The shaft swings a humanoid robot's arm forwards and back. Positions are distances from the robot's middle, in mm.

- Two ball bearings, bore 25, width 9: 72 to 81 and 105 to 114, with a 24 mm spacer, bore 25.2, between their inner rings.
- Inboard of them a 4 mm ring and an M25 × 1.5 slotted nut, 61 to 68, which clamp the stack.
- An encoder's magnet ring, bore 22.1, 50 to 58.
- A toothed pulley, bore 25, 114 to 144, with an 8 × 7 × 18 key centred at 131.
- The arm's aluminium spigot, 24 in diameter, 148 to 172, with a 6 × 6 × 20 key centred at 161 and, opposite the key, M5 threads at 154 and 164.

The arm must plug in from outside and come off for service, and its 12 mm cable plug has to pass right through. Peak torque is 25 N m. We need ten a year.

One turned piece of C45 takes everything in line, 122 mm long with a 13 mm bore for the plug.

The middle is 25 mm in diameter for bearings and pulley. Outboard it steps up to a 38 mm head, a shoulder for the nut to pull the stack against. Inboard come the M25 × 1.5 thread, with a relief at its end, and a 22 mm seat for the magnet.

The head holds a 24 mm socket for the arm. A slot, open to the outer end, takes the spigot's key, which sets the arm's angle and carries the torque. Two M5 screws only keep the arm in; a milled flat seats their heads.

The pulley's keyway is the weak section, with 2 mm of steel between its floor and the bore. At 25 N m the plain tube sees 25,000 × 12.5/35,500 ≈ 9 MPa. Even three times that at the keyway is low for C45.

CAD program (build123d, mm):

```python
"""Shoulder shaft."""

import math
from build123d import *

CLEAR = {2: 2.4, 2.5: 2.9, 3: 3.4, 4: 4.5, 5: 5.5, 6: 6.6, 8: 9}
SHOULDER_BEARING = (25, 30, 9)
SHOULDER_SPACER = 24
BRIDGE_HALF = 108
HOUSING_FLANGE = (75, 6)
HOUSING_L = 54
ENCODER_T = 10
SHAFT_HEAD, SHAFT_BORE, SOCKET_D, SOCKET_SCREWS, SOCKET_FLAT, SHOULDER_KEY_X, TRUNNION_KEY_X = (144, 172), 13, 24, (154, 164), 17, 131, 161
SOCKET_FLOOR_X = 147
ALONG = {"x": Plane.YZ, "y": Plane.ZX, "z": Plane.XY}


def block(x, y, z, r=0, axis="z", mode=Mode.ADD):
    """A block between three pairs of limits, its edges along axis rounded to r."""
    (x0, x1), (y0, y1), (z0, z1) = sorted(x), sorted(y), sorted(z)
    solid = Solid.make_box(x1 - x0, y1 - y0, z1 - z0, Plane((x0, y0, z0)))
    add(solid.fillet(r, solid.edges().filter_by(getattr(Axis, axis.upper()))) if r else solid, mode=mode)


def spot(axis, at, place):
    """The point at that distance along axis; place holds its other two coordinates in the order x, y, z."""
    return Vector(*place[:"xyz".index(axis)], at, *place[len(place[:"xyz".index(axis)]):])


def boss(d, axis, span, places=((0, 0),), mode=Mode.ADD):
    """Cylinders along axis over span, one at each place."""
    low, high = sorted(span)
    add([Solid.make_cylinder(d / 2, high - low, Plane(spot(axis, low, place), z_dir=ALONG[axis].z_dir)) for place in places], mode=mode)


def holes(d, axis, span, places=((0, 0),)):
    boss(d, axis, span, places, Mode.SUBTRACT)


def pm(size):
    return -size / 2, size / 2


def prism(points, axis, span, r=0, mode=Mode.ADD):
    """An outline, its corners rounded to r, drawn along axis over span."""
    low, high = sorted(span)
    face = Face(Wire.make_polygon([spot(axis, low, p) for p in points]))
    add(Solid.extrude(face.fillet_2d(r, face.vertices()) if r else face, ALONG[axis].z_dir * (high - low)), mode=mode)


def link(a, b, width, axis, span, mode=Mode.ADD):
    """A round-ended bar from place a to place b."""
    across = [width / 2 * v / math.dist(a, b) for v in (b[1] - a[1], a[0] - b[0])]
    prism([(p[0] + way * across[0], p[1] + way * across[1]) for p, way in ((a, 1), (b, 1), (b, -1), (a, -1))], axis, span, mode=mode)
    boss(width, axis, span, (a, b), mode)


def turned(profile, mode=Mode.ADD):
    """Revolves (diameter, z) points about z."""
    add(Solid.revolve(Face(Wire.make_polygon([(d / 2, 0, z) for d, z in profile])), 360, Axis.Z), mode=mode)


def lathe_body(outside, bore=()):
    turned(outside + (bore[::-1] if bore else [(0, outside[-1][1]), (0, outside[0][1])]))


SHOULDER_KEY = (8, 7, 18, 4)
TRUNNION_KEY = (6, 6, 20, 3.5)


def keyseat(key, d, z, mode=Mode.SUBTRACT):
    width, height, length, depth = key
    link((0, z - (length - width) / 2), (0, z + (length - width) / 2), width, "y", (d / 2 - depth, d / 2 - depth + height), mode)


HOUSING_FACE = BRIDGE_HALF + HOUSING_FLANGE[1]
HOUSING_END = HOUSING_FACE - HOUSING_L
BEARING_END = HOUSING_FACE - 2 * SHOULDER_BEARING[2] - SHOULDER_SPACER
SHAFT_END, SHAFT_THREAD = HOUSING_END - ENCODER_T, (HOUSING_END - 1, BEARING_END - 2.5)  # M25 x 1.5, then its relief
SHAFT = ([(21, SHAFT_END), (22, SHAFT_END + 0.5), (22, SHAFT_THREAD[0] - 1), (25, SHAFT_THREAD[0] + 0.5), (25, SHAFT_HEAD[0]), (37, SHAFT_HEAD[0]), (38, SHAFT_HEAD[0] + 0.5), (38, SHAFT_HEAD[1] - 0.5), (37, SHAFT_HEAD[1])],
         [(SHAFT_BORE, SHAFT_END), (SHAFT_BORE, SOCKET_FLOOR_X), (SOCKET_D, SOCKET_FLOOR_X), (SOCKET_D, SHAFT_HEAD[1] - 0.5), (SOCKET_D + 1, SHAFT_HEAD[1])])
SHAFT_RELIEF, KEY_SLOT, KEY_SLOT_END = (22.6, SHAFT_THREAD[1] - 1, SHAFT_THREAD[1] + 2), TRUNNION_KEY[0] + 0.02, TRUNNION_KEY_X - (TRUNNION_KEY[2] - TRUNNION_KEY[0]) / 2 - 1

with BuildPart() as part:
    lathe_body(*SHAFT)
    turned([(SHAFT_RELIEF[0], SHAFT_RELIEF[1]), (26, SHAFT_RELIEF[1]), (26, SHAFT_RELIEF[2]), (SHAFT_RELIEF[0], SHAFT_RELIEF[2])], Mode.SUBTRACT)
    keyseat(SHOULDER_KEY, SHOULDER_BEARING[0], SHOULDER_KEY_X)
    block(pm(20), (SOCKET_FLAT, 20), SHAFT_HEAD, mode=Mode.SUBTRACT)  # seat of the screws' heads
    holes(CLEAR[5], "y", (0, 20), [(0, z) for z in SOCKET_SCREWS])
    link((0, KEY_SLOT_END), (0, SHAFT_HEAD[1]), KEY_SLOT, "y", (-20, 0), Mode.SUBTRACT)  # the key in the arm's spigot clocks the arm and carries its torque

result = part.part
```
